- This part closes the front of a robot's equipment tower and is the backbone of a removable console with loudspeaker, lidar and antenna.
- Datum: deck surface and centre line.
- Tower front: 248 mm wide up to 82 mm, narrowing to 210 mm at 188 mm, its top. It leans back by 50 mm over that height.
- Deck: two M4 threads, 85 mm each side, 15 mm ahead of the tower's foot.
- In front, a loudspeaker housing 72 mm wide joins it on the centre line up to 96 mm. Above that a lidar stand joins it, spreading to 85 mm each side at the top.
- Speaker, leads and cooling air need a common way through, inside those two housings.
- The console weighs about 2.5 kg; allow 125 N over a kerb, shared with a fixing on top of the tower.
- Sixty a year, outdoors, taken off for service from the front.

The console must come off as one piece, so its wall stands in front of the tower's edge with a gap of about 1.4 mm and is not joined to it. It is 2 mm 5052-H32, laser-cut, folded once, and welded to the housings that it carries.

The sheet repeats the tower's outline and lean. At the bottom it turns forward into a foot 20 mm long. The two deck screws go through this foot, where a driver reaches them from the front. Their holes are 5.5 mm for M4, which allows for welding errors.

A single opening, 60 mm wide, divides the foot and runs up to 160 mm above the deck. It serves speaker, leads and air together. The housing outside is 72 mm wide, so a 6 mm margin remains on each side for its joint, and the opening stays covered from rain.

The welded housings stiffen the thin wall, and the fixing on the tower's top shares the 125 N.

The part in CadQuery (millimetres):

```python
"""Console wall. The deck's surface lies at z = 520, the centre line at x = 0 and the tower's foot at y = -175; the front faces -y."""

import math
import cadquery as cq

CLEAR = {3: 3.4, 4: 4.5, 5: 5.5, 6: 6.6, 8: 9}
BEND_R = {2: 2, 3: 4, 4: 5, 5: 7, 6: 12}  # inside radius by sheet thickness
SKIN = 2
DECK_Z = 520
TOWER_X = 124
TOWER_KNEE = 602
TOWER_TOP_X = 105
TOWER_Z = 708
TOWER_FRONT = (-175, -125)
CONSOLE_SCREW = (85, -190)


def tower_y(end, z):
    return end[0] + (end[1] - end[0]) * (z - DECK_Z) / (TOWER_Z - DECK_Z)


def mirrored(points):
    return [*points, *[(-p[0], *p[1:]) for p in reversed(points)]]


def console_y(z):
    """The front face of the console's wall."""
    return tower_y(TOWER_FRONT, z) - 3.5


top, toe = TOWER_Z, CONSOLE_SCREW[1] - 8
lean = math.atan2(TOWER_FRONT[1] - TOWER_FRONT[0], top - DECK_Z)
inner_bend = (console_y(DECK_Z + SKIN), DECK_Z + SKIN)
outer_bend = (console_y(DECK_Z) + SKIN / math.cos(lean), DECK_Z)

# folded sheet, side view (y, z)
wall = (
    cq.Workplane("YZ")
    .polyline([
        (console_y(top), top),
        inner_bend,
        (toe, DECK_Z + SKIN),
        (toe, DECK_Z),
        outer_bend,
        (console_y(top) + SKIN * math.cos(lean), top - SKIN * math.sin(lean)),
    ])
    .close()
    .extrude(TOWER_X, both=True)
    .edges(cq.selectors.NearestToPointSelector((0, *inner_bend)))
    .fillet(BEND_R[SKIN])
    .edges(cq.selectors.NearestToPointSelector((0, *outer_bend)))
    .fillet(BEND_R[SKIN] + SKIN)
)

# front view (x, z)
front = (
    cq.Workplane("XZ")
    .polyline(mirrored([(TOWER_X, DECK_Z), (TOWER_X, TOWER_KNEE), (TOWER_TOP_X, top)]))
    .close()
    .extrude(-toe)
)
notch = cq.Workplane("XZ").center(0, DECK_Z + 15).rect(60, 30).extrude(-toe)

# way for speaker, cables and air
face = cq.Plane(
    origin=(0, console_y(DECK_Z), DECK_Z),
    xDir=(1, 0, 0),
    normal=(0, DECK_Z - top, TOWER_FRONT[1] - TOWER_FRONT[0]),
)
window = (
    cq.Workplane(face)
    .center(0, 90)
    .rect(60, 150)
    .extrude(-SKIN)
    .edges(cq.selectors.ParallelDirSelector(face.zDir))
    .fillet(8)
)

screws = (
    cq.Workplane("XY", origin=(0, 0, DECK_Z))
    .pushPoints(mirrored([CONSOLE_SCREW]))
    .circle((CLEAR[4] + 1) / 2)
    .extrude(SKIN)
)

result = wall.intersect(front).cut(notch).cut(window).cut(screws)
```
